- Closes the front of a small air cylinder and carries the screw that stops its piston.
- Datum: joint face on the cylinder body; forward is positive.
- Body: bore 23.2 mm with a lead-in 0.85 mm deep, recess 38.9 mm across; M3 threads at radius 15.1, 60/180/300°. A 2 mm airway enters the bore at −3.95 mm.
- Three jaws at 0/120/240° come within 14.1 mm of the axis.
- Stop screw: M5 × 10 on the axis. A plastic ring round it, 8 mm across and 3 mm high, has a 9 mm bead 1 mm high at its rear and must resist the air.
- Piston: crown at −6.57 mm when normally closed. It must never pass −6.0 mm, or the linkage nears its locking point.
- Load: 6.9 bar, or 233 N from the piston on the screw.
- Yearly need: 400.

Air pushes the cover off with 0.69 × π/4 × 23.2² = 292 N, about 97 N on each of three M3 countersunk screws. A 2.6 mm plate of 7075 aluminium is enough, turned, milled and anodised.

Three flats 12.8 mm from the axis keep it 1.3 mm clear of the jaws; a full 37.5 mm disc would hit them. The 23.1 mm spigot centres it and carries a groove for a 21 × 1 O-ring, squeezed about 22 %. The groove starts behind the bore's lead-in.

The spigot ends at −3 mm and only a slimmer 12 mm boss goes on, so air can enter beside it. The boss gives the stop screw 5.6 mm of thread. It ends at −6.0 mm, where it catches the piston if the screw is backed out. An undercut holds the plastic ring's bead against the air.

The model, in CadQuery:

```python
"""Cover."""

from math import cos, radians, sin
import cadquery as cq

M5 = (5, 0.8)
EDGE = 0.3  # edge breaks and lead-ins
JAW_ANGLES = (0, 120, 240)
SCREW_ANGLES = tuple(a + 60 for a in JAW_ANGLES)
RELIEF_LEAD = (0.35, 0.85)
COVER_D, COVER_FLAT_R, COVER_T = 37.5, 12.8, 2.6
COVER_SCREW_R, COVER_SINK_D, COVER_HOLE_D = 15.1, 7.9, 3.4
SPIGOT_D, SPIGOT_H = 23.1, 3.0
GLAND_D = 21.65
GLAND_W = 1.35
GLAND_Z = -RELIEF_LEAD[1] - GLAND_W / 2
BOSS_D, BOSS_H = 12.0, 6.0  # keeps the links short of dead centre if the stop screw is backed out
STOP_SEAL_D = 8.0
STOP_SEAL_T = 3.0
BEAD_D, BEAD_H = 9.0, 1.0  # the seal's bead lies in an undercut, so that the air can't lift it


def polar(r, angle):
    return r * cos(radians(angle)), r * sin(radians(angle))


def groove_profile(rim_d, floor_d, z, width):
    """The corners of an outside groove about height z, from its rear flank to its front one."""
    return [(rim_d / 2, z - width / 2), (floor_d / 2, z - width / 2), (floor_d / 2, z + width / 2), (rim_d / 2, z + width / 2)]


spigot, boss, stop, seat = SPIGOT_D / 2, BOSS_D / 2, M5[0] / 2, COVER_T - STOP_SEAL_T
cover = (
    cq.Workplane("XZ")
    .polyline([
        (stop, -BOSS_H), (boss - EDGE, -BOSS_H), (boss, EDGE - BOSS_H), (boss, -SPIGOT_H),
        (spigot - EDGE, -SPIGOT_H), (spigot, EDGE - SPIGOT_H), *groove_profile(SPIGOT_D, GLAND_D, GLAND_Z, GLAND_W),
        (spigot, 0), (COVER_D / 2, 0), (COVER_D / 2, COVER_T),
        (STOP_SEAL_D / 2, COVER_T), (STOP_SEAL_D / 2, seat + BEAD_H), (BEAD_D / 2, seat + BEAD_H), (BEAD_D / 2, seat), (stop, seat)])
    .close()
    .revolve(360, (0, 0, 0), (0, 1, 0))
)

flat = cq.Workplane("XY").box(COVER_D, COVER_D, COVER_D, centered=(False, True, True)).translate((COVER_FLAT_R, 0, 0))
for a in JAW_ANGLES:
    cover = cover.cut(flat.rotate((0, 0, 0), (0, 0, 1), a))

cover = (
    cover.copyWorkplane(cq.Workplane("XY", origin=(0, 0, COVER_T)))
    .pushPoints([polar(COVER_SCREW_R, a) for a in SCREW_ANGLES])
    .cskHole(COVER_HOLE_D, COVER_SINK_D, 90)
)

result = cover
```
